- Closes the top of a robot's computer housing and lets air in to its fan.
- Datum: the housing's rear edge, at the height of its upper rim.
- Housing: 122 wide, 88 from rear to front. The rim is level for 59 from the rear, then drops by 21.5 for the last 29.
- Four M3 threads in the upper rim: 56 to each side of the middle, 7 and 44 from the rear.
- Fan: 40 mm, centred 32 from the rear and 4.4 below the rim. It draws from above through a 37.4 bore with a 21 hub.
- A 90 kg load, up to 200 long, hangs 3.5 above the lower rim, in a space 205 long that ends 61 from the rear. It must not touch.
- Somebody will lean on it with 100 N.
- Ten a year.

Only 3.5 mm lie between the lower rim and the load, so the lid must be thin where it passes underneath. Sheet of 1.5 mm leaves 2 mm free and still takes a hand; a printed lid as stiff would be thicker.

Two opposite bends at 1.5 mm inside radius make the 21.5 mm step. The riser's front face is 61 mm from the rear, just where the load's space ends, and its back clears the housing by 0.5 mm. A load 200 mm long, set midway in its space, stays 2.5 mm clear of the riser.

All four screws go into the upper part, through 3.4 mm holes, where a screwdriver has room. The front part simply rests on the lower rim, with no heads under the load.

Six slots of 36 x 4, 6.5 apart, lie over the fan. They open 843 mm², more than the 752 in its bore.

The 5052 sheet is laser-cut, bent on the brake and painted black.

CAD program (build123d, mm):

```python
"""Computer lid. Sheet with two bends; z = 0 is the underside of its high part, and y = 0 the housing's middle, 44 in front of its rear edge, with +y to the rear."""

from build123d import *

FRAME_L = 325
CLEAR = {2.5: 2.9, 3: 3.4, 4: 4.5, 5: 5.5, 6: 6.6, 8: 9}  # clearance holes, ISO 273 medium
SHEET = 1.5
CASE = (122, 88, 46)
CASE_R = 3
CASE_AT = (44, 342)
CASE_STEP, CASE_STEP_Y = 21.5, FRAME_L + SHEET - CASE_AT[1]  # at the front its top is stepped down, under the load
CASE_SCREWS = [(x, y) for x in (-56, 56) for y in (0, 37)]
LID_BEND, GRILLE, GRILLE_SLOTS, GRILLE_PITCH = SHEET, (36, 4), 6, 6.5
MODULE_Y = 12
Z = Vector(0, 0, 1)


def rounded(corners, plane=Plane.XY):
    """A polygon through corners (x, y) or (x, y, radius)."""
    with BuildSketch(plane) as sketch:
        with BuildLine():
            Polyline(*[c[:2] for c in corners], close=True)
        make_face()
        for radius in sorted({c[2] for c in corners if len(c) > 2}):
            spots = [Vector(c[:2]) for c in corners if len(c) > 2 and c[2] == radius]
            fillet([v for v in sketch.vertices() if any((Vector(v) - s).length < 1e-4 for s in spots)], radius)
    return sketch.sketch


def lid_holes():
    with BuildSketch() as holes:
        with Locations(*CASE_SCREWS):
            Circle(CLEAR[3] / 2)
        with Locations((0, MODULE_Y)), GridLocations(GRILLE_PITCH, 0, GRILLE_SLOTS, 1):  # the fan's inlet
            SlotOverall(*GRILLE, rotation=90)
    return holes.sketch


front, riser, outer = -CASE[1] / 2, CASE_STEP_Y - SHEET, LID_BEND + SHEET
section = rounded([
    (-front, 0), (-front, SHEET), (riser, SHEET, outer), (riser, SHEET - CASE_STEP, LID_BEND), (front, SHEET - CASE_STEP),
    (front, -CASE_STEP), (CASE_STEP_Y, -CASE_STEP, outer), (CASE_STEP_Y, 0, LID_BEND),
], Plane.YZ)
holes = lid_holes()
with BuildPart() as lid:
    extrude(section, amount=CASE[0] / 2, both=True)
    fillet(lid.edges().filter_by(Axis.Z).filter_by(lambda edge: abs(edge.center().Y) > -front - 1), CASE_R)
    extrude(holes, amount=SHEET, dir=Z, mode=Mode.SUBTRACT)

result = lid.part
```
